- Lifts one corner of a five-inch quadcopter. Turns anticlockwise, seen from above.
- Lift wanted: 9.4 N at 30,000 rpm. The motor gives at most 0.09 N m.
- Seat: a flat 9.6 mm across on the motor. A 1.5 mm pin stands 4.5 mm above it on the axis.
- Two M2 × 10 screws, 5 mm apart, come from above. The motor takes 2.9 mm of each.
- The next propeller, equally large, turns on an axis 135 mm away.
- Pilots break these often, so they must be cheap and quick to change.
- 4,000 a year on new aircraft, plus spares.

Cheap spares in thousands mean injection moulding, and polycarbonate because it is tough. Three blades sweep 129.4 mm, which leaves 5.5 mm to the neighbour's tips. Blade angles give a pitch of about 65 mm, low enough to keep the torque within the motor's limit; I estimate 0.08 N m.

Centrifugal pull sets the root. The blade is about 2.5 mm thick at the hub, with a 0.5 mm blend, and I expect about 43 MPa there against 62, to be confirmed by a spin test. Outboard the thickness stays near 1 mm and the trailing edge at 0.3 mm, so that the plastic fills the mould to the tip.

The hub is 13 mm across and 7.1 mm high, which leaves 2.9 mm of each screw for the motor. It tapers by 0.07 mm a side to release. Plastic enters at the centre, and drilling the 1.5 mm bore removes the scar. A countersink below helps the bore find the pin. There are four screw holes, of which two are used.

The part in CadQuery (millimetres):

```python
"""Anticlockwise propeller."""

from math import hypot
import cadquery as cq

PILOT_D = 1.5
HUB_D, HUB_H, HUB_EDGE_R, HUB_SCREWS, HUB_HOLE, BLADES = 13, 7.1, 0.5, 5, 2.2, 3
HUB_BORE, HUB_MOUTH = PILOT_D, 2.2  # a push fit on the pilot; drill and countersink take the sprue's scar away
HUB_DRAFT = 0.07  # a side, over the hub's height
TRAILING_EDGE = 0.3
BLADE = [  # radius; leading edge across and up; trailing edge across and up; thickness, which the outer half keeps for the mould to fill
    (4, 3.6, 5, -2.7, 3.4, 2.6), (9, 4.4, 5.9, -3.6, 2.6, 2.4), (14, 5.2, 6.8, -4.8, 1.9, 1.9), (19, 5.9, 7.2, -5.4, 2.2, 1.55),
    (25, 6.5, 7.5, -4.9, 3.1, 1.4), (32, 7, 7.5, -3.6, 4.1, 1.3), (40, 7, 7.3, -2.3, 4.9, 1.2), (48, 6.6, 7, -1.2, 5.3, 1.2),
    (55, 5.7, 6.6, -0.5, 5.5, 1.1), (60, 4.7, 6.3, -0.2, 5.5, 1.1), (63, 3.8, 6.1, 0, 5.5, 1), (64.7, 2.4, 5.9, 0.1, 5.5, 0.9)]
AEROFOIL = [(0, 0), (0.15, 0.55), (0.3, 0.86), (0.55, 1), (0.75, 0.92), (0.9, 0.64), (1, 0)]  # root of the share of the chord, thickness: the nose is round
CAMBER, ROOT_BLEND = 0.04, 0.5


def blade_point(row, hand, share, rise=0):
    """A point at a share of the chord, so far above the camber line. Hand 1 turns anticlockwise, seen from above."""
    r, y0, z0, y1, z1, _ = row
    return cq.Vector(r, hand * (y0 + (y1 - y0) * share), z0 + (z1 - z0) * share + 4 * CAMBER * (y0 - y1) * share * (1 - share) + rise)


def blade_section(row, hand):
    """One curve from the trailing edge along the face, round the nose and over the back."""
    places = [(-u, -thick) for u, thick in AEROFOIL[:0:-1]] + AEROFOIL
    points = [blade_point(row, hand, u * u, (thick * (row[-1] - 0.3 * TRAILING_EDGE) + u * abs(u) * TRAILING_EDGE) / 2) for u, thick in places]
    return cq.Wire.assembleEdges([cq.Edge.makeSpline(points, parameters=[u for u, _ in places]), cq.Edge.makeLine(points[-1], points[0])])


def is_blade_root(edge):
    return all(
        abs(hypot(p.x, p.y) - HUB_D / 2) < 2 * HUB_DRAFT and 0.1 < p.z < HUB_H - HUB_EDGE_R - 0.1
        for p in edge.positions([0, 0.5, 1])
    )


def moulded_propeller(hand):
    blade = cq.Workplane(obj=cq.Solid.makeLoft([blade_section(row, hand) for row in BLADE]))
    prop = (
        cq.Workplane(obj=cq.Solid.makeCone(HUB_D / 2, HUB_D / 2 - HUB_DRAFT, HUB_H))
        .rotate((0, 0, 0), (0, 0, 1), 60)  # keeps the seam between the blades
        .faces(">Z").edges().fillet(HUB_EDGE_R)
    )
    for i in range(BLADES):
        prop = prop.union(blade.rotate((0, 0, 0), (0, 0, 1), i * 360 / BLADES))
    prop = prop.edges().filter(is_blade_root).fillet(ROOT_BLEND)
    screw_hole = cq.Solid.makeCone(HUB_HOLE / 2, HUB_HOLE / 2 + HUB_DRAFT, HUB_H)
    return prop.cut(cq.Workplane("XY").polarArray(HUB_SCREWS / 2, 0, 360, 4).eachpoint(screw_hole))


hand = 1

result = (
    moulded_propeller(hand)
    .faces("<Z").workplane(origin=(0, 0, 0))
    .cskHole(HUB_BORE, HUB_MOUTH, 90)
)
```
